Each of the eight M8 tie bolts in an electrolyser stack passes through metal plates at up to 48 V and needs a cover that isolates it and also lines up the stacked layers, whose holes are 10.5 mm. The cover sits between two stops 102.4 mm apart, at the bottoms of 11.5 mm bores in the end plates, on a bolt of 8 mm diameter pulling 1,260 N; it must not take that load off the cells, even when the stack warms from 20 to 75 °C in damp air. The yearly need is 8,000.

A plain tube does both jobs, and extruded PTFE tube only has to be sawn to length. PTFE insulates when wet, and the layers slide down it easily during stacking.

The outside is 10 mm, which leaves 0.25 mm a side in the layers' holes. A wall of 0.8 mm gives an 8.4 mm bore, 0.2 mm a side over the bolt. Wherever a plate shifts, 0.8 mm of PTFE stays between it and the steel.

The length is 102 mm, 0.4 mm short of the stops. PTFE grows a lot with heat: 102 × 0.000125 × 55 = 0.70 mm, so when hot the tube is pinched by at most 0.30 mm, or 0.60 mm once the cells have settled by 0.3. At a stiffness of about 500 MPa over 23 mm² that is some 68 N, or 7% of the bolt's pull by then. The softness of the material makes a closer length tolerance unnecessary.

CAD program (CadQuery, mm):

```python
"""Bolt sleeve."""

import cadquery as cq

SLEEVE_D, SLEEVE_WALL, SLEEVE_L = 10, 0.8, 102  # between the lands, with 0.4 of play; too soft to take the clamp off the cells

sleeve = (
    cq.Workplane("XY")
    .circle(SLEEVE_D / 2)
    .circle(SLEEVE_D / 2 - SLEEVE_WALL)
    .extrude(SLEEVE_L)
)

result = sleeve
```
